- A tray in which a drone's power board is potted, and which stays on it for good.
- Datum: the board's centre and its underside.
- Board: 2 mm thick, 152 mm wide, from 50 mm below the centre to 48 above. A tongue 80 mm wide goes on upward from the middle of its top edge.
- Compound: 2 mm deep under the board, and filled to 6.6 mm above its underside.
- Mounting: five posts, 7 mm thick at the foot, 6.76 mm at the top and 7 mm high, which the board is screwed down on. They stand at ±70 mm, 44 below and 42 above the centre, and in the middle, 42 above. They may be 0.5 mm off their places.
- The board carries up to 245 A, so nothing here may feed a flame.
- 10,000 a year.

The tray only has to hold liquid compound until it sets, then protect its edge. So it is a thin moulded dish in flame-retardant PC-ABS, with walls of 1.5 mm.

It leaves 1.2 mm round the board for the compound to flow. The rim stands 7.2 mm above the board's underside, 0.6 mm over the fill level, so a full shot doesn't spill.

Five collars, 2 mm high, hold the board off the floor and keep compound out of the screw places from below. From above it would cover them 4.6 mm deep and run out through the screw holes, so a 7 mm plug has to stand on each hole while the compound sets. Each has an 8 mm bore that slips over a 7 mm post; at the top the bore has narrowed to 7.76 mm and the post to 6.76 mm. The 1 mm of play takes up the posts' scatter, and the board still rests on the posts themselves, so the screws clamp board to post and not through the shell. But nothing in the tray stops the board from sliding 1.2 mm up or down before the compound sets, and the bores allow only 0.5 mm each way. So the two are potted on a jig, whose stepped pins fit both the bores and the screw holes.

A notch in the top wall lets the tongue out, with 0.3 mm at each side. Above the tongue the notch is open, and has to be dammed while the compound sets. The walls open outward by 1.5° to leave the mould.

The part in FreeCAD (millimetres):

```python
"""Power shell."""

import FreeCAD as App
import Part
from FreeCAD import Vector
from math import radians, tan

BOARD_T = 1.6
POWER_OUTLINE = [(76, -50), (76, 48), (40, 48), (40, 130)]
POWER_SCREWS = [(x, y) for x in (-70, 70) for y in (-44, 42)] + [(0, 42)]
POT_UNDER, POT_COVER, POT_MARGIN, SHELL_WALL = 2, 5, 1.2, 1.5
SHELL_RIM = BOARD_T + POT_COVER + 0.6
COLLAR_D, COLLAR_BORE = 10.2, 8  # 1 mm of play on each post takes up the scatter of two mouldings
Y = Vector(0, 1, 0)
Z = Vector(0, 0, 1)


def mirrored(half):
    """The whole outline from its right half."""
    return [*half, *((-u, v) for u, v in reversed(half))]


def panel(at, length, width, radius, z):
    """The outline of a rounded rectangle at height z."""
    x, y = length / 2 - radius, width / 2 - radius
    corners = [(x, y), (-x, y), (-x, -y), (x, -y)]
    arcs = [
        Part.makeCircle(radius, Vector(at[0] + u, at[1] + v, z), Z, 90 * i, 90 * (i + 1))
        for i, (u, v) in enumerate(corners)
    ]
    edges = []
    for i, arc in enumerate(arcs):
        edges.append(Part.makeLine(arcs[i - 1].Vertexes[-1].Point, arc.Vertexes[0].Point))
        edges.append(arc)
    return Part.Wire(edges)


def peg(at, way, length, diameter, draft):
    """A round boss or pin that narrows by its draft along the way."""
    return Part.makeCone(diameter / 2, diameter / 2 - length * tan(radians(draft)), length, Vector(*at), way)


def edges_at(shape, z):
    """The edges that lie in the level plane at that height."""
    return [edge for edge in shape.Edges if all(abs(vertex.Z - z) < 0.001 for vertex in edge.Vertexes)]


POWER_BAY = ((0, (POWER_OUTLINE[0][1] + POWER_OUTLINE[1][1]) / 2), 2 * POWER_OUTLINE[0][0], POWER_OUTLINE[1][1] - POWER_OUTLINE[0][1])


def shell_room(bay, top, grown=0):
    at, length, width = bay
    margin, floor = POT_MARGIN + grown, -POT_UNDER - grown
    flare = (top - floor) * tan(radians(1.5))
    bottom = panel(at, length + 2 * margin, width + 2 * margin, 1.5 + grown, floor)
    rim = panel(at, length + 2 * (margin + flare), width + 2 * (margin + flare), 1.5 + grown + flare, top)
    room = Part.makeLoft([bottom, rim], True, True)
    return room.makeFillet(SHELL_WALL / 2 + grown, edges_at(room, floor))


def potting_shell(bay, screws):
    """A shallow dish, in its board's frame; the board lies on its collars, and these slip over the posts."""
    floor = -POT_UNDER - SHELL_WALL
    shell = shell_room(bay, SHELL_RIM, SHELL_WALL).cut(shell_room(bay, SHELL_RIM))
    for x, y in screws:
        shell = shell.fuse(peg((x, y, -POT_UNDER), Z, POT_UNDER, COLLAR_D, 2))
        shell = shell.cut(peg((x, y, floor), Z, -floor, COLLAR_BORE, 2))
    return shell.removeSplitter()


def tongue_notch():
    half, edge = POWER_OUTLINE[2]
    points = [Vector(x, edge, z) for x, z in mirrored([(half + 0.3, -0.1), (half + 0.8, 10)])]
    return Part.Face(Part.makePolygon(points + points[:1])).extrude(Y * 6)


shell = potting_shell(POWER_BAY, POWER_SCREWS).cut(tongue_notch())

result = shell.removeSplitter()
Part.show(result)
```
